Carry 20 A from a bolted fuse tag to a terminal block, through a contact that plugs on and pulls off by hand.

Heights run down from the face on which the tag bears; x = 0 is the block contact's centre. The block is 11 mm wide. Its top is 10 mm down, with 1.5 mm rounded edges, and contact should be 16.5 mm down on both sides. Separate steel springs, 8 mm wide, press there from outside with about 21 N each and need something to catch behind.

The tag is 11.1 mm wide, with an open 4.7 mm slot along x, and its 4BA screw is at x = -7.15. An M3 screw at x = 0 comes from behind, through a 10 mm wide backing bar, ends 1.5 mm past the tag face and must find its thread in your part. The bar is tapped for the 4BA screw. The moulded pocket is 16.6 mm wide within 4.6 mm of x = 0, and only 10.4 mm wide from there to its end at x = -11.6. Yearly need: 200,000.

Steel springs supply the lasting force, so the fork can be chosen for current: hard C260 brass strip, 1 mm thick, stamped in a progressive die and tinned. The legs lie along the strip and bend across its grain.

Two legs 8 mm wide carry 20 / 16 = 1.25 A/mm². The 10 mm wide lug carries 2 A/mm² between its holes. Each leg leans in 5 degrees to a rounded crown at 16.5 mm. Below it the toe turns out 8 degrees, which leads the leg over the block's edge and gives the spring its catch. The legs are bent 1 degree further in than they sit, for some force of their own.

One millimetre is too little for an M3 thread, so a collar is drawn up by 1.1 mm. It is 4 mm across and clears the tag in the open end of its slot. The 4BA screw passes through a 4.1 mm hole.

The part in CadQuery (millimetres):

```python
"""Fork contact, drawn as it sits on the block. Legs up: Z = 0 is the lug's back, and the tag bears on Z = 1.

The link's tag is screwed straight onto the lug, so the backing bar carries no current.
"""

from math import cos, radians, sin
import cadquery as cq

TERMINAL_X = 29.4
ROOT_R = 0.5
M3_D = 3
LINK_CENTRES = 44.5
TAG_W = 11.1
BA_CLEAR = 4.1
BLOCK_W = 11
SEAT_Z, CONTACT_Z, FORK_L = 37, 20.5, 15
HEAD_W = 10
FORK_COLLAR_H = 1.1
LEG_W = 8
LEG_T = 1
LEG_R = 1
LEG_LEAN = 5
TOE_R, TOE_ANGLE, TOE_L = 4, 8, 1.6
TAG_X = LINK_CENTRES / 2 - TERMINAL_X
HEAD_X = (LEG_W - FORK_L) / 2


def polar(centre, radius, angle):
    return centre + cq.Vector(cos(radians(angle)), sin(radians(angle))) * radius


def strip_u(bridge, leg):
    """A U of strip that stands on Z = 0."""
    crown_r = TOE_R + LEG_T
    root = cq.Vector(bridge, LEG_T + LEG_R)
    crown = polar(polar(root, LEG_R + LEG_T + TOE_R, LEG_LEAN), leg, 90 + LEG_LEAN)
    toe = polar(cq.Vector(0, 0), TOE_L, 90 - TOE_ANGLE)
    root_mid = (LEG_LEAN - 90) / 2
    crown_start, crown_end = 180 + LEG_LEAN, 180 - TOE_ANGLE
    crown_mid = (crown_start + crown_end) / 2
    return (
        cq.Workplane("YZ")
        .moveTo(0, 0)
        .lineTo(bridge, 0)
        .threePointArc(
            polar(root, LEG_R + LEG_T, root_mid).toTuple()[:2],
            polar(root, LEG_R + LEG_T, LEG_LEAN).toTuple()[:2],
        )
        .lineTo(*polar(crown, TOE_R, crown_start).toTuple()[:2])
        .threePointArc(
            polar(crown, TOE_R, crown_mid).toTuple()[:2],
            polar(crown, TOE_R, crown_end).toTuple()[:2],
        )
        .lineTo(*(polar(crown, TOE_R, crown_end) + toe).toTuple()[:2])
        .lineTo(*(polar(crown, crown_r, crown_end) + toe).toTuple()[:2])
        .lineTo(*polar(crown, crown_r, crown_end).toTuple()[:2])
        .threePointArc(
            polar(crown, crown_r, crown_mid).toTuple()[:2],
            polar(crown, crown_r, crown_start).toTuple()[:2],
        )
        .lineTo(*polar(root, LEG_R, LEG_LEAN).toTuple()[:2])
        .threePointArc(
            polar(root, LEG_R, root_mid).toTuple()[:2],
            (bridge, LEG_T),
        )
        .lineTo(0, LEG_T)
        .close()
        .extrude(LEG_W / 2, both=True)
        .mirror("XZ", union=True)
    )


def fork_runs():
    """Each leg leans in to a crown on the block's flank; its toe turns out again as lead-in and detent."""
    crown_r, slant = TOE_R + LEG_T, radians(LEG_LEAN)
    leg = (SEAT_Z - CONTACT_Z - LEG_R - (LEG_R + crown_r) * sin(slant)) / cos(slant)
    bridge = BLOCK_W / 2 + crown_r * (1 - cos(slant)) + leg * sin(slant) - LEG_R * cos(slant)
    return bridge, leg


legs = strip_u(*fork_runs())
lug = (
    cq.Workplane("XY")
    .rect(LEG_W, TAG_W)
    .extrude(LEG_T)
    .union(cq.Workplane("XY").center(HEAD_X, 0).rect(FORK_L, HEAD_W).extrude(LEG_T))
    .edges("|Z")
    .edges(
        cq.selectors.BoxSelector(
            (-LEG_W / 2 - 0.1, -HEAD_W / 2 - 0.1, 0),
            (-LEG_W / 2 + 0.1, HEAD_W / 2 + 0.1, LEG_T),
        )
    )
    .fillet(ROOT_R)
)
# Drawn collar, tapped M3
collar = cq.Workplane("XY").workplane(offset=LEG_T).circle((M3_D + LEG_T) / 2).extrude(FORK_COLLAR_H)

fork = (
    legs.union(lug)
    .union(collar)
    .cut(cq.Workplane("XY").circle(M3_D / 2).extrude(LEG_T + FORK_COLLAR_H))
    .cut(cq.Workplane("XY").center(TAG_X, 0).circle(BA_CLEAR / 2).extrude(LEG_T))
)

result = fork
```
